This end cover closes the rod end of a 32 mm air cylinder, guides and seals the 12 mm rod, lets air in and holds the cylinder to its foot. The datum is the face against the foot.

Ahead of it come a 3 mm foot with a 26.3 mm eye and an 8 mm nut, M26 x 1.5. Inside the nose go a rod seal (16 mm outside, 4.2 mm long), a 1 mm retainer and a 21 mm bore circlip, then a rod bush of 14 x 8 mm.

Behind, a tube of 32 mm bore and 33.7 mm outside diameter has its end turned in at 45°, 1.1 mm deep, near 18 mm. A urethane bumper, 23.2 mm across with a 24.2 mm bead, sits with its back at 19 mm. An R1/8 fitting with a 4.2 mm way enters from the side. Pressure reaches 1.0 MPa. Make 300 a year.

Nearly everything here is round and on one axis, so I turn it from 6061-T6, then mill four flats and tap the port, and anodise it.

The boss is 13 mm long, for foot, nut and 2 mm to spare. From its nose inward come the circlip groove, the retainer's seat, a 16 mm seal gland, a narrow land and the bush seat. The land stops the bush and keeps the seal off it.

The port is centred 8 mm behind the datum, past the bush. Air passes round the rod through a 15 mm hole: 64 mm² of ring, against 14 mm² in the fitting. The flats, 34.5 mm across, give the fitting a square face.

At the rear, a spigot 0.06 mm oversize seals in the tube, and a groove 1.1 mm deep takes the tube's turned-in end. The bumper's recess has an undercut of 24.4 mm, so the bead snaps in and stays.

The model, in CadQuery:

```python
"""Front cover."""

import cadquery as cq

BORE = 32
TUBE_PRESS = 0.06  # spigot within 0.01, bore ground to H7: 0.025 is left at worst
HOLE_EDGE = 0.5
COVER_D, COVER_AF, COVER_L, COVER_EDGE = 37.5, 34.5, 15, 0.3
BOSS_M = 26
BOSS_L = 13
BOSS_EDGE = 1
TUBE_OD = 33.7
NECK_D, GROOVE_W, RIDGE_X = 31.8, 0.8, 17.1  # the groove and the ridge ahead of the tube's end
CRIMP_DEPTH = 1.1  # the tube is rolled in at 45 degrees
CRIMP_X = RIDGE_X + GROOVE_W + CRIMP_DEPTH
COVER_END, COVER_LEAD = 21.5, 0.4
RECESS_X, RECESS_D, UNDERCUT_D, UNDERCUT_W = 19, 23.2, 24.4, 1.5  # holds the bumper
PORT_X = 8
PORT_D = 9.73
PORT_DRILL = 8.6
PORT_THREAD = 7.5
AIRWAY_D = 15  # round the rod, and through the bumper
RING_BORE, RING_GROOVE_D, RING_GROOVE_W, RING_EDGE = 21, 22, 1.1, 1.5  # DIN 472 21 x 1, whose lugs clear the rod while it is squeezed in
RETAINER_T = 1
RETAINER_PLAY = 0.1
GLAND_D = 16
GLAND_L = 4.4
GLAND_X = -BOSS_L + RING_EDGE + RING_GROOVE_W + RETAINER_PLAY + RETAINER_T
LAND_D, LAND_L = 12.6, 0.8  # between seal and bush
ROD_BUSH_OD, ROD_BUSH_L = 14, 8  # wrapped bush to ISO 3547, oversize as sold and drawn as pressed in
ROD_BUSH_X = GLAND_X + GLAND_L + LAND_L


def boss_section():
    """From the end of the threaded boss to the cover's full diameter."""
    m, r = BOSS_M / 2, COVER_D / 2
    return [(-BOSS_L, m - BOSS_EDGE), (BOSS_EDGE - BOSS_L, m), (0, m), (0, r - COVER_EDGE), (COVER_EDGE, r)]


def spigot_section():
    """From the cover's full diameter, over the ridge and the crimp groove, to its inner face."""
    r, neck, ridge, seat = COVER_D / 2, NECK_D / 2, TUBE_OD / 2, (BORE + TUBE_PRESS) / 2
    floor = seat - CRIMP_DEPTH
    return [(COVER_L - COVER_EDGE, r), (COVER_L, r - COVER_EDGE), (COVER_L, neck), (COVER_L + GROOVE_W, neck), (COVER_L + GROOVE_W + ridge - neck, ridge),
            (RIDGE_X, ridge), (RIDGE_X, floor), (RIDGE_X + GROOVE_W, floor), (CRIMP_X, seat), (COVER_END - COVER_LEAD, seat), (COVER_END, seat - COVER_LEAD)]


def recess_section():
    """From the inner face to the floor of the bumper's recess."""
    r, u, lip = RECESS_D / 2, UNDERCUT_D / 2, RECESS_X + UNDERCUT_W
    return [(COVER_END, r + COVER_LEAD), (COVER_END - COVER_LEAD, r), (lip, r), (lip, u), (RECESS_X, u)]


def bush_seat_section():
    """From the recess's floor to the land that the rod bush stops on."""
    a, b, mouth = AIRWAY_D / 2, ROD_BUSH_OD / 2, ROD_BUSH_X + ROD_BUSH_L
    return [(RECESS_X, a), (mouth + 1, a), (mouth, b), (ROD_BUSH_X, b), (ROD_BUSH_X, LAND_D / 2)]


def gland_section():
    """From the nose's face to the land behind the rod seal, without the ring's groove."""
    r, g = RING_BORE / 2, GLAND_D / 2
    return [(-BOSS_L, r + 0.3), (0.3 - BOSS_L, r), (GLAND_X, r), (GLAND_X, g + 0.3), (GLAND_X + 0.5, g), (GLAND_X + GLAND_L, g), (GLAND_X + GLAND_L, LAND_D / 2)]


def cover(inside):
    """The turned body round the given inside, with four flats and the port."""
    flats = cq.Workplane("YZ").rect(COVER_AF, COVER_AF).extrude(COVER_END, both=True)
    return (
        cq.Workplane("XY")
        .polyline([*boss_section(), *spigot_section(), *recess_section(), *inside])
        .close()
        .revolve(360, (0, 0, 0), (1, 0, 0))
        .intersect(flats)
        .copyWorkplane(cq.Workplane("XZ", origin=(0, -COVER_AF / 2, 0)))
        .pushPoints([(PORT_X, 0)])
        .cskHole(PORT_D, PORT_D + 2 * HOLE_EDGE, 90, PORT_THREAD)
        .pushPoints([(PORT_X, 0)])
        .hole(PORT_DRILL, COVER_AF / 2)
    )


ring_groove = (
    cq.Workplane("YZ", origin=(RING_EDGE - BOSS_L, 0, 0))
    .circle(RING_GROOVE_D / 2)
    .extrude(RING_GROOVE_W)
)
front = cover([*bush_seat_section(), *reversed(gland_section())]).cut(ring_groove)

result = front
```
